- This plate closes the bottom of a sliding foot and carries the magnetic strip that measures its lift.
- Datum: lift screw axis; z = 0 at the plate's underside; x points away from the robot.
- Rods to hold: 0.8 mm at x −0.5, y ±3; and one at x 5.5, y 0, 0.8 mm below its shoulder at z 4.8.
- The screw presses on a 4 × 3.4 × 0.3 mm shim, its corners rounded to 0.5 mm, with its top at z 1.95, force 0.3 N.
- A motor block with running bores for the two guide rods comes down to z 3.1 and must be stopped just short of the plate.
- Strip: 8 × 2 mm, from z 1.5 to 9.5, back face at x −3.5. It moves in a slot 3.2 mm wide that ends at x −2.2.
- A hinge eye of 3 mm radius lies at x −9.5, at the plate's own height.
- Damp; twenty a year.

The strip sets the inner end. A blade, 1 mm thick and 2.2 mm wide, stands flush with the plate's edge at x −3.5, so the strip lies flat over its whole 8 mm. It clears the slot by 0.3 mm behind and 0.5 mm on each side. Ending the plate here also leaves 3 mm to the hinge eye. From there it runs 12 mm outward, 14 mm wide and 1.8 mm thick.

PA12 powder printing makes blade and plate in one piece without tooling. Bosses and shim seat are then milled together, since their heights set the travel. Guide bosses of 1.2 mm stop the block with 0.1 mm left; a 3 mm boss meets the third rod's shoulder.

The rod holes are 0.85 mm and go right through. Powder cakes in holes this fine, so they are drilled after printing. Small collars underneath lengthen them by 0.4 mm. Their lead-ins face down, so glue is fed from the side away from the running bores.

CAD program (CadQuery, mm):

```python
"""Lower plate. Closes the foot's cage; it is short on the inner side to clear the hinge eye."""

import cadquery as cq

EDGE = 0.3  # radius on printed edges
LEAD_IN = 0.2  # chamfer at the mouth of a bore
SEAT_DEPTH = 0.15
PLATE_SEAT = (4.2, 3.6, 0.8)
ROD_BORE = 0.85
PLATE_THICK, PLATE_CORNER = 1.8, 0.8
PAD_SIDE, PAD_X = 14, 1.5
LOWER_LENGTH = 12
LOWER_END = PAD_X + PAD_SIDE / 2 - LOWER_LENGTH
GUIDE_X, GUIDE_Y, TIE_X = -0.5, 3, 5.5
GUIDES = [(GUIDE_X, -GUIDE_Y), (GUIDE_X, GUIDE_Y)]
BOSS_D, GUIDE_BOSS, TIE_BOSS = 2.2, 1.2, 3
FOOT_RODS = [*[(x, y, GUIDE_BOSS) for x, y in GUIDES], (TIE_X, 0, TIE_BOSS)]  # place and boss height
COLLAR_ROOT, COLLAR_TIP, COLLAR_HEIGHT = 2.4, 1.8, 0.4  # round each rod under the lower plate
BLADE_THICK = 1
BLADE_WIDTH = 2.2
BLADE_TOP = 9.5

plate = (
    cq.Workplane("XY", origin=(LOWER_END, 0, 0))
    .box(LOWER_LENGTH, PAD_SIDE, PLATE_THICK, centered=(False, True, False))
    .edges("|Z")
    .fillet(PLATE_CORNER)
    .faces("|Z")
    .edges()
    .fillet(EDGE)
)
for x, y, boss in FOOT_RODS:
    rod_boss = cq.Workplane("XY", origin=(x, y, PLATE_THICK)).circle(BOSS_D / 2).extrude(boss)
    collar = cq.Solid.makeCone(
        COLLAR_TIP / 2, COLLAR_ROOT / 2, COLLAR_HEIGHT, pnt=cq.Vector(x, y, -COLLAR_HEIGHT)
    )
    plate = plate.union(rod_boss).union(cq.Workplane(obj=collar))

# Blade for the lift scale
blade = cq.Workplane("XY", origin=(LOWER_END, 0, 0)).box(
    BLADE_THICK, BLADE_WIDTH, BLADE_TOP, centered=(False, True, False)
)
plate = plate.union(blade)

# Seat of the shim
seat_length, seat_width, seat_corner = PLATE_SEAT
seat = (
    cq.Workplane("XY", origin=(0, 0, PLATE_THICK - SEAT_DEPTH))
    .box(seat_length, seat_width, SEAT_DEPTH, centered=(True, True, False))
    .edges("|Z")
    .fillet(seat_corner)
)
plate = plate.cut(seat)

# The rods' bores; their lead-ins take the glue, on the side away from the running bores
underside = cq.Plane(origin=(0, 0, -COLLAR_HEIGHT), xDir=(1, 0, 0), normal=(0, 0, -1))
result = (
    plate.copyWorkplane(cq.Workplane(underside))
    .pushPoints([*GUIDES, (TIE_X, 0)])
    .cskHole(ROD_BORE, ROD_BORE + 2 * LEAD_IN, 90)
)
```
